An equipment rack stands behind the rider of an indoor vehicle. At its foot each upright is held by a single screw, so it needs a sideways tie to the guard post next to it. That tie is your part.

Measure from the upright's outer face. The post's inner face is 114 mm away and parallel. Both neighbours are 20 mm thick along the tie's axis, and each has a 5.5 mm hole on that axis, 780 mm above the floor. Their far sides are open to a key. The upright is 20 mm deep, and equipment should be able to lie flat across it and the tie.

Someone leaning on the guard puts about 235 N along the tie, as push or pull. Production is four pieces a year.

At 235 N the load hardly matters; the joints decide the part. I use 20 × 20 mm slotted profile in 6063-T6, the same depth as the upright, so equipment can lie flat across both. Its area of about 175 mm² sees 235 / 175 = 1.3 MPa.

The tie is sawn square to 114 mm. A slanted end would pull the upright or the post out of line when its screw is tightened. The core hole of 4.2 mm is the M5 tapping size, so each end is threaded 17 mm deep on the axis of the neighbours' holes. A 35 mm screw with a 1 mm washer passes through the 20 mm neighbour and leaves 14 mm in the thread.

The slots stay open along all four sides and can take more equipment. There are no cross holes.

CAD program (build123d, mm):

```python
"""Rack stay."""

import math
from functools import cache
from typing import NamedTuple
from build123d import *

CLEARANCE = {3: 3.4, 4: 4.5, 5: 5.5, 6: 6.6, 8: 9}
BAR, BAR_EDGE, CORE_D, WEB = 20, 1.5, 4.2, 1.5
SLOT_W, SLOT_LIP, SLOT_ROOM, SLOT_DEPTH = 6.2, 1.6, 11, 6.1
CORE_TAP = 17  # depth of the M5 thread in a profile's end
DECK = 200
CROSS_Y = 170
WELL_T = 5
WELL_L = 2 * (CROSS_Y + BAR / 2 + WELL_T)
POST_X, POST_Y, POST_TOP = 294, 190, 893
MAST_X, MAST_Y, MAST_TOP, LEAN, UPPER_L = 70, -365, 1085, 15, 277
RUNG_L = 2 * MAST_X - BAR
LOW_RAIL_Z = 322
SCANNER_RAIL_Z = 522
SENSOR_BAR_L = 216
RACK_X = 160
RACK_TOP = 1030
RACK_RUNGS = (445, 760, 1020)
STAY_Z = 780
MAST_HOLE, MAST_HOLE_PITCH, MAST_HOLES = 700, 45, (0, 1, 2, 3, 7)  # spare fixing holes in the mast rails
GATE_Y = 154
GATE_BOTTOM = LOW_RAIL_Z - BAR / 2
SIDE_LEVELS = (LOW_RAIL_Z, SCANNER_RAIL_Z, POST_TOP - BAR / 2)
ARM_T = 15
HINGE_PLAY = 0.5
BUSH_FLANGE_T = 2
HINGE_RISE = ARM_T / 2 + BUSH_FLANGE_T + BAR / 2
HINGE_LEVELS = (SIDE_LEVELS[0] + HINGE_RISE + HINGE_PLAY, SIDE_LEVELS[-1] - HINGE_RISE)
STUB_Z = 1048
STUB_SCREW = 22
TABLET_SCREW_Z = (72, 196)
X, Y, Z = Vector(1, 0, 0), Vector(0, 1, 0), Vector(0, 0, 1)
SIDES = (-1, 1)
HANGING = (Align.CENTER, Align.CENTER, Align.MAX)


class Bore(NamedTuple):
    """A hole from a face: d to depth, with a thread of size tap to tap_depth, or a countersink."""
    at: tuple
    along: Vector
    d: float
    depth: float
    tap: float = 0
    tap_depth: float = 0
    sink: float = 0
    ream: bool = False


def clear(at, along, m, depth):
    return Bore(at, along, CLEARANCE[m], depth)


def drill(bores):
    """Takes the holes out of the part that is being built."""
    for bore in bores:
        with Locations(Plane(bore.at, z_dir=-bore.along)):
            Cylinder(bore.d / 2, bore.depth, align=HANGING, mode=Mode.SUBTRACT)
            if bore.tap:
                Cylinder(bore.tap / 2, bore.tap_depth, align=HANGING, mode=Mode.SUBTRACT)
            if bore.sink:
                Cone(bore.d / 2, bore.sink / 2, (bore.sink - bore.d) / 2, align=HANGING, mode=Mode.SUBTRACT)


def slot_corners(centre, normal):
    """One T-slot's corners, anticlockwise, in the face that looks along normal from a core."""
    flank = BAR / 2 - WEB / math.sqrt(2)
    half = [(SLOT_W / 2, 0), (SLOT_W / 2, SLOT_LIP), (SLOT_ROOM / 2, SLOT_LIP), (SLOT_ROOM / 2, flank - SLOT_ROOM / 2), (flank - SLOT_DEPTH, SLOT_DEPTH)]
    nx, ny = normal
    return [(nx * (BAR / 2 - d) - ny * u, centre + ny * (BAR / 2 - d) + nx * u) for u, d in [(-u, d) for u, d in half] + half[::-1]]


def cores(cells):
    return [(k - (cells - 1) / 2) * BAR for k in range(cells)]


@cache
def profile_section(cells):
    """20 x 20 (one cell) or 20 x 40 (two cells), long side along y."""
    ys, a, b = cores(cells), BAR / 2, cells * BAR / 2
    outline = [(a, -b), *(p for y in ys for p in slot_corners(y, (1, 0))), (a, b), *slot_corners(ys[-1], (0, 1)),
               (-a, b), *(p for y in ys[::-1] for p in slot_corners(y, (-1, 0))), (-a, -b), *slot_corners(ys[0], (0, -1))]
    with BuildSketch() as section:
        Polygon(*outline, align=None)
        fillet([v for v in section.vertices() if abs(v.X) > a - 0.01 and abs(v.Y) > b - 0.01], BAR_EDGE)
        with Locations(*[(0, y) for y in ys]):
            Circle(CORE_D / 2, mode=Mode.SUBTRACT)
        if cells == 2:
            flank, neck = a - WEB / math.sqrt(2), a - SLOT_ROOM / 2 - WEB
            quarter = [(a - SLOT_LIP, neck), (flank - neck, neck), (flank - SLOT_DEPTH, SLOT_DEPTH)]
            half = [(x, -y) for x, y in quarter[::-1]] + quarter
            Polygon(*half, *[(-x, -y) for x, y in half], align=None, mode=Mode.SUBTRACT)
    return section.sketch


class Rail(NamedTuple):
    """A length of profile along z from 0; the lower end may be bevelled."""
    cells: int
    length: float
    bores: list = []
    bevel: float = 0


def end_taps(cells, *ends):
    return [Bore((0, y, z), -Z if z else Z, CORE_D, CORE_TAP + 3, 5, CORE_TAP) for z in ends for y in cores(cells)]


def across(y, z, m=5):
    return clear((-BAR / 2, y, z), X, m, BAR)


def edgeways(cells, z, m=5):
    return clear((0, -cells * BAR / 2, z), Y, m, cells * BAR)


SIDE_L, CROSS_L, POST_L = 2 * (POST_Y + BAR), 2 * POST_X - BAR, POST_TOP - DECK
BEARER_L, FIXED_L, GATE_L = -MAST_Y - WELL_L / 2, 2 * (POST_Y - BAR), 2 * GATE_Y - BAR
RACK_RUNG_L, STAY_L = 2 * RACK_X - BAR, POST_X - RACK_X - BAR
STUB_FIXINGS = [(y, s * STUB_SCREW) for y in cores(2) for s in SIDES]
MITRE = BAR / 2 * math.tan(math.radians(LEAN))
RAILS = {
    "Side rail": Rail(2, SIDE_L, [across(y, SIDE_L / 2 + s * CROSS_Y) for s in SIDES for y in cores(2)] + [edgeways(2, SIDE_L / 2 + s * POST_Y + y) for s in SIDES for y in cores(2)]),
    "Cross member": Rail(2, CROSS_L, end_taps(2, 0, CROSS_L) + [across(y, CROSS_L / 2 + s * MAST_X) for s in SIDES for y in cores(2)]),
    "Bearer": Rail(2, BEARER_L, end_taps(2, 0) + [edgeways(2, BEARER_L - BAR + y) for y in cores(2)]),
    "Post": Rail(2, POST_L, end_taps(2, 0, POST_L) + [edgeways(2, z - DECK) for z in (LOW_RAIL_Z, SCANNER_RAIL_Z)] + [across(BAR / 2, STAY_Z - DECK)]
                 + [across(y, z - DECK) for z in HINGE_LEVELS for y in cores(2)]),
    "Mast rail": Rail(2, MAST_TOP - DECK, end_taps(2, 0) + [across(y, STUB_Z + z - DECK) for y, z in STUB_FIXINGS]
                      + [edgeways(2, MAST_HOLE + k * MAST_HOLE_PITCH - DECK, 4) for k in MAST_HOLES]),
    "Mast rung": Rail(2, RUNG_L),
    "Display rail": Rail(1, UPPER_L + MITRE, [edgeways(1, MITRE + z, 3) for z in TABLET_SCREW_Z], LEAN),
    "Head rung": Rail(1, RUNG_L),
    "Sensor bar": Rail(1, SENSOR_BAR_L, [across(0, SENSOR_BAR_L / 2 + s * MAST_X) for s in SIDES]),
    "Rack rail": Rail(1, RACK_TOP - DECK, end_taps(1, 0) + [across(0, z - DECK) for z in (*RACK_RUNGS, STAY_Z)]),
    "Rack rung": Rail(1, RACK_RUNG_L, end_taps(1, 0, RACK_RUNG_L)),
    "Rack stay": Rail(1, STAY_L, end_taps(1, 0, STAY_L)),
    "Fixed rail": Rail(1, FIXED_L, end_taps(1, 0, FIXED_L)),
    "Gate rail": Rail(1, GATE_L, end_taps(1, 0, GATE_L)),
    "Gate stile": Rail(1, POST_TOP - GATE_BOTTOM, [edgeways(1, z - GATE_BOTTOM) for z in SIDE_LEVELS]),
    "Ring stay": Rail(1, POST_L, end_taps(1, 0, POST_L)),
}
name = "Rack stay"

rail = RAILS[name]
with BuildPart() as part:
    extrude(profile_section(rail.cells), amount=rail.length, dir=Z)
    if rail.bevel:
        extrude(profile_section(rail.cells), amount=BAR, dir=-Z)
        split(bisect_by=Plane.XY.rotated((-rail.bevel, 0, 0)), keep=Keep.TOP)
    drill(rail.bores)

result = part.part
```
